Users bolt their tools to this flange at the end of a robot's wrist. The outer face follows ISO 9409-1-40-4-M6: four M6 threads on 40 mm, a 25 mm recess, a 50 mm spigot and a 6 mm dowel hole on the same circle, halfway between two threads.

Take the output face of the wrist's last reducer as datum. It is 45 mm across, with a 16 mm centring bore 3 mm deep. Three M5 threads lie 18.5 mm from the axis at 0°, 90° and 180°, the tool's dowel being at 270°. There is a 4 mm dowel hole at (7, −16).

Load is 20 kg with up to 44 N m of turning torque at peak. Every millimetre of length adds to the wrist's lever. Tools are changed often, and coolant reaches the face. 1,200 a year.

Threads that are used again and again, in a short piece, call for steel. I turn it from tempered 42CrMo4 and leave it bare, so it needs a wipe of oil where coolant reaches it.

The disc is 10 mm thick. The M6 threads run right through it, so a tool screw can grip over the full 10 mm, and the 25 mm recess is 6 mm deep. No tool screw may reach in further than those 10 mm: it would bottom on the reducer's face and leave the tool loose. A spigot of 15.98 mm, 2 mm long, centres the flange in the reducer.

Three M5 screws hold it from the front, with heads sunk 5.5 mm so that the tool's face stays clear. At peak torque each sees 44 / 0.0185 / 3 = 790 N across it, which friction under the flange carries. The 4 mm dowel at the back fixes its angle, so the tool's dowel hole always returns to the same place.

The part in build123d (millimetres):

```python
"""Tool flange. z runs along its axis toward the tool, and the reducer's output face lies at z = 55."""

import math
from collections import namedtuple
from build123d import *

FLANGE_X = 65
DRAFT = 1.5
LEAD_IN = 0.5
PITCH = {3: 0.5, 4: 0.7, 5: 0.8, 6: 1, 8: 1.25, 10: 1.5, 12: 1.75}
CLEAR = {3: 3.4, 4: 4.5, 5: 5.5, 6: 6.6, 8: 9, 10: 11, 16: 18}
KEY_SEAT = {2: (1.2, 1), 3: (1.8, 1.4), 5: (3, 2.3), 6: (3.5, 2.8), 8: (4, 3.3)}  # DIN 6885: depth in shaft and hub
DRILL_POINT, MARK_POINT, TAP_RUN_OUT = 140, 118, 2.5  # degrees; pitches drilled below a thread


def spot(up, level, u=0, v=0):
    return Vector(*{"X": (level, u, v), "Y": (u, level, v), "Z": (u, v, level)}[up[-1]])


def sign(up):
    return -1 if up[0] == "-" else 1


def plane(up, level, u=0, v=0):
    return Plane(spot(up, level, u, v), x_dir=(0, 1, 0) if up[-1] == "X" else (1, 0, 0), z_dir=spot(up, sign(up)))


def on(up, level, u=0, v=0, turn=0):
    return plane(up, level, u, v).location * Rot(0, 0, turn)


def polar(radius, angle, centre=(0, 0)):
    return centre[0] + radius * math.cos(math.radians(angle)), centre[1] + radius * math.sin(math.radians(angle))


def bolt_circle(d, count, first=0, centre=(0, 0)):
    return [polar(d / 2, first + 360 * k / count, centre) for k in range(count)]


def inset(circles, by):
    return [(u, v, r - by) for u, v, r in circles]


def on_rim(circle, by, *angles):
    return [polar(circle[2] - by, angle, circle) for angle in angles]


def arcs(circles):
    """A band stretched round circles (u, v, r): each circle that it touches, with the angles between which it does."""
    here, angle, found = max(circles, key=lambda c: polar(1, 0.7)[0] * c[0] + polar(1, 0.7)[1] * c[1] + c[2]), 0.7, []
    while True:
        turns = [((math.degrees(math.atan2(c[1] - here[1], c[0] - here[0]) - math.acos((here[2] - c[2]) / far)) - angle - 1e-7) % 360 + 1e-7, c)
                 for c in circles if (far := math.dist(c[:2], here[:2])) > abs(here[2] - c[2])]
        if not turns:
            return [(here, 0, 360)]
        turn, after = min(turns)
        if angle + turn > 360.7:
            return [(here, angle - 360, found[0][2])] + found[1:]
        found.append((here, angle, angle + turn))
        here, angle = after, angle + turn


def outline(circles):
    """The sketch inside that band."""
    bends = arcs(circles)
    with BuildSketch() as sketch:
        if len(bends) == 1:
            with Locations(Location(bends[0][0][:2], 37)):
                Circle(bends[0][0][2])
        else:
            with BuildLine():
                for (c, a, b), (after, _, _) in zip(bends, bends[1:] + bends[:1]):
                    ThreePointArc(*on_rim(c, 0, a, (a + b) / 2, b))
                    Line(*on_rim(c, 0, b), *on_rim(after, 0, b))
            make_face()
    return sketch.face()


def slab(circles, axis, start, end, edge=0, draft=DRAFT):
    """A body with that outline at start, which narrows by its draft toward end, where its edge is rounded."""
    face = plane(("+" if end > start else "-") + axis, start)
    with BuildPart() as body:
        extrude(outline([(*tuple(face.to_local_coords(spot(axis, start, u, v)))[:2], r) for u, v, r in circles]), abs(end - start), dir=(0, 0, 1), taper=draft)
        if edge:
            fillet(body.faces().sort_by(Axis.Z)[-1].edges(), edge)
    return body.solid().moved(face.location)


def revolved(points, place=Location()):
    """A round body from its half section (r, z)."""
    with BuildPart() as body:
        with BuildSketch(Plane.XZ):
            Polygon(*points, align=None)
        revolve(axis=Axis.Z)
    return body.solid().moved(place)


def stepped(start, *steps, lead=0):
    """The line (r, z) along steps (diameter, to z), with a lead-in at both ends: negative in a bore."""
    line, z = [], start
    for d, to in steps:
        line += [(d / 2, z), (d / 2, to)]
        z = to
    if lead:
        (r0, z0), (r1, z1) = line[0], line[-1]
        line = [(r0 - lead, z0), (r0, z0 + abs(lead)), *line[1:-1], (r1, z1 - abs(lead)), (r1 - lead, z1)]
    return line


def turned(outside, inside=None):
    return revolved(outside + (inside or [(0, outside[0][1]), (0, outside[-1][1])])[::-1])


def ring(d, bore, start, end):
    return turned(stepped(start, (d, end)), stepped(start, (bore, end)))


Cut = namedtuple("Cut", "kind up level at d depth rise cored pitch", defaults=(0, 0, 0, 0, 0))


def cutter(cut):
    """What one hole takes away, with its mouth at the origin."""
    r, top = cut.d / 2, cut.rise
    if cut.kind == "tap":
        pitch = cut.pitch or PITCH[cut.d]
        core, deep = round(cut.d - pitch + 0.01, 1) / 2, cut.depth + TAP_RUN_OUT * pitch
        side = [(r, top), (r, -cut.depth), (core, -cut.depth), (core, -deep), (0, -deep - core / math.tan(math.radians(DRILL_POINT / 2)))]
    elif cut.kind in ("drill", "mark"):
        side = [(r, top), (r, -cut.depth), (0, -cut.depth - r / math.tan(math.radians((MARK_POINT if cut.kind == "mark" else DRILL_POINT) / 2)))]
    elif cut.kind == "ream":
        core, deep = r - 0.1, cut.depth + 1
        side = [(r + LEAD_IN, 0), (r, -LEAD_IN), (r, -cut.depth), (core, -cut.depth), (core, -deep), (0, -deep - core / math.tan(math.radians(DRILL_POINT / 2)))]
    elif cut.kind == "seat":
        side = [(r + LEAD_IN, 0), (r, -LEAD_IN), (r, -cut.depth), (0, -cut.depth)]
    else:
        side = [(r, top), (r, -cut.depth), (0, -cut.depth)]
    return revolved([(0, side[0][1])] + side)


def mouths(cut, lift=0):
    return [on(cut.up, cut.level + sign(cut.up) * lift, *point) for point in cut.at]


def machine(cuts):
    """Takes the features out of the part that is being built."""
    holes = []
    for cut in cuts.values():
        if cut.kind in ("face", "pocket", "slot"):
            way = sign(cut.up)
            add(slab(inset(cut.at, -2 * (cut.kind == "face")), cut.up[1], cut.level - way * cut.depth, cut.level + way * (cut.rise + 0.5), draft=0), mode=Mode.SUBTRACT)
        else:
            tool = cutter(cut)
            holes += [tool.moved(place * Rot(0, 0, 23)) for place in mouths(cut)]
    if holes:
        add(holes, mode=Mode.SUBTRACT)


WAVE_6_X = 29
WAVE_6_LENGTH = 25
Round = namedtuple("Round", "outside inside keys cuts grooves recesses", defaults=(None, (), {}, (), ()))
FLANGE_BACK, TOOL_SCREWS, TOOL_DOWEL, FLANGE_SCREWS = WAVE_6_X + WAVE_6_LENGTH + 1, bolt_circle(40, 4, 45), [(0, -20)], [polar(18.5, angle) for angle in (0, 90, 180)]
FLANGE_DOWEL = [(7, -16)]
TOOL_FLANGE = Round(stepped(FLANGE_BACK - 2, (16 - 0.02, FLANGE_BACK), (50 - 0.02, FLANGE_X), lead=LEAD_IN),
                    [(0, FLANGE_BACK - 2), (0, FLANGE_X - 6), (12.5, FLANGE_X - 6), (12.5, FLANGE_X - LEAD_IN), (13, FLANGE_X)], cuts={
    "tool screws": Cut("tap", "+Z", FLANGE_X, TOOL_SCREWS, 6, 12.5), "dowel": Cut("ream", "+Z", FLANGE_X, TOOL_DOWEL, 6, 7),
    "screw seats": Cut("bore", "+Z", FLANGE_X, FLANGE_SCREWS, 9.5, 5.5), "screws": Cut("drill", "+Z", FLANGE_X, FLANGE_SCREWS, CLEAR[5], 11),
    "reducer dowel": Cut("ream", "-Z", FLANGE_BACK, FLANGE_DOWEL, 4, 3.5)})


def key_shape(width, d, middle, length, high):
    """A round-ended key or its seat, from the seat's floor outward."""
    with BuildPart() as key:
        with BuildSketch(plane("+X", d / 2 - KEY_SEAT[width][0], 0, middle)):
            SlotOverall(length, width, rotation=90)
        extrude(amount=high)
    return key.solid()


sizes = TOOL_FLANGE

with BuildPart() as part:
    add(turned(sizes.outside, sizes.inside))
    for key in sizes.keys:
        add(key_shape(*key, key[0]), mode=Mode.SUBTRACT)
    for d, start, end in sizes.grooves:
        add(ring(d + 10, d, start, end), mode=Mode.SUBTRACT)
    for d, start, end in sizes.recesses:
        add(turned(stepped(start, (d, end))), mode=Mode.SUBTRACT)
    machine(sizes.cuts)

result = part.part
```
